- Purpose: join a rubber suction pad to the hexagonal stem that carries it on a robot, without leaking at -85 kPa.
- Datum: the stem's shoulder, 21 across flats, which seats on this part's top.
- Stem: male M10 x 1, threaded from 1.5 to 11.5 below datum, tightened to 10 N m. This part must be held by a spanner meanwhile. A narrower nose continues below into the pad.
- Seal: one O-ring, 11 bore and 1.5 cord, under the shoulder.
- Pad: its flat top meets this part 11.5 below datum. A rubber bead 0.5 high and 1 wide, on a 42.8 circle, must be pressed flush.
- Pockets in the pad: four, 7 wide and 2 deep, 90 degrees apart on a 34 circle, with a steel ring as their floor.
- Screws: four M4, one up through each pocket, projecting 5.5 above the steel. Their holes are open to vacuum.
- Pull: 427 N. Mass: at most 60 g.
- 3,000 a year, used indoors.

The mass limit picks the metal: 15.4 cm³ weighs 42 g in aluminium and 131 g in brass. The body is turned from bar, then milled.

A 45 mm diameter leaves a flat face of 44.6, which covers the bead's outer edge at 43.8. The two spanner flats, 36 across, would cut into that sealing face, so they stop 1.5 mm above it. They take a common 36 spanner, for which flats 37 across would be 1 mm too wide. That still leaves 4 mm of metal between the flats and the M4 holes.

Four bosses, 6.8 across and 2 high, pass through the pockets and stop on the steel. The screws then clamp metal to metal, and the boss height alone sets how far the bead is squeezed.

Each M4 hole has 7 mm of full thread for the screw's 5.5. The holes are blind, with 2.4 mm of metal left above the drill point, so no air passes along them.

The O-ring sits in a recess 14.2 across and 1.2 deep, which squeezes its cord 20%. Below the recess, the M10 x 1 thread engages over 10 mm.

The model, in CadQuery:

```python
"""Adapter plate. The origin is the middle of the face that meets the pad, 11.5 below the stem's shoulder; Z points up to the stem."""

import math
import cadquery as cq

PAD_H = 37
CAVITY_H = 27.5
SCREW_COUNT, SCREW_CIRCLE_D, SCREW_START = 4, 34, 45
SCREW_D = 4
SCREW_PITCH = 0.7
COUNTERBORE_H = 5
SEAT_Z = CAVITY_H + COUNTERBORE_H
RING_T = 2.5
POCKET_W = 7
BOSS_D, BOSS_H, BOSS_LEAD = POCKET_W - 0.2, PAD_H - SEAT_Z - RING_T, 0.3
PLATE_D, PLATE_T, PLATE_AF, FLAT_H = 45, 11.5, 36, 10  # two flats, for a 36 spanner
PLATE_CHAMFER, EDGE_BREAK = 1, 0.2
SCREW_THREAD_H, SCREW_TAP_LEAD = 7, 3  # full thread from the boss's face, of which the screw takes 5.5; lead in pitches
SCREW_DRILL_D, SCREW_DRILL_H, SCREW_MOUTH_D = 3.3, 10.5, 4.4  # blind, so that no air passes
SCREW_TAP_H = SCREW_THREAD_H + SCREW_TAP_LEAD * SCREW_PITCH
GLAND_D, GLAND_H, GLAND_LEAD = 14.2, 1.2, 0.3
SPIGOT_D = 10
SPIGOT_MOUTH_D = 10.2
DRILL_POINT = 140


def tan(degrees):
    return math.tan(math.radians(degrees))


def point_length(drill_d):
    return drill_d / 2 / tan(DRILL_POINT / 2)


def screw_places(z):
    return cq.Workplane("XY", origin=(0, 0, z)).polarArray(SCREW_CIRCLE_D / 2, SCREW_START, 360, SCREW_COUNT)


def turned(corners):
    """A section revolved about Z, through corners (r, z)."""
    return cq.Workplane("XZ").polyline(corners).close().revolve(360, (0, 0), (0, 1))


def tapped_hole(d, depth, drill_d, drill_depth, mouth_d):
    """A blind tapped hole down from the origin: countersink, thread with its run-out, tap drill and its point."""
    return turned([
        (0, 0), (mouth_d / 2, 0), (d / 2, (d - mouth_d) / 2), (d / 2, -depth), (drill_d / 2, -depth),
        (drill_d / 2, -drill_depth), (0, -drill_depth - point_length(drill_d)),
    ])


gland_z = PLATE_T - GLAND_H
mouth = (SPIGOT_MOUTH_D - SPIGOT_D) / 2
body = turned([
    (SPIGOT_MOUTH_D / 2, 0), (PLATE_D / 2 - EDGE_BREAK, 0), (PLATE_D / 2, EDGE_BREAK),
    (PLATE_D / 2, PLATE_T - PLATE_CHAMFER), (PLATE_D / 2 - PLATE_CHAMFER, PLATE_T),
    (GLAND_D / 2 + GLAND_LEAD, PLATE_T), (GLAND_D / 2, PLATE_T - GLAND_LEAD), (GLAND_D / 2, gland_z),
    (SPIGOT_MOUTH_D / 2, gland_z), (SPIGOT_D / 2, gland_z - mouth), (SPIGOT_D / 2, mouth),
])
screw_hole = tapped_hole(SCREW_D, SCREW_TAP_H, SCREW_DRILL_D, SCREW_DRILL_H, SCREW_MOUTH_D)

# Spanner flats
flats = (
    cq.Workplane("XY", origin=(0, 0, PLATE_T))
    .rect(PLATE_D + 2, PLATE_D + 2)
    .rect(PLATE_D + 1, PLATE_AF)
    .extrude(-FLAT_H)
)

# Bosses, each with its blind thread
bosses = screw_places(0).circle(BOSS_D / 2).extrude(-BOSS_H).faces("<Z").edges().chamfer(BOSS_LEAD)
screw_holes = screw_places(-BOSS_H).eachpoint(
    screw_hole.rotate((0, 0, 0), (1, 0, 0), 180).val(), useLocalCoordinates=True
)

result = body.cut(flats).union(bosses).cut(screw_holes)
```
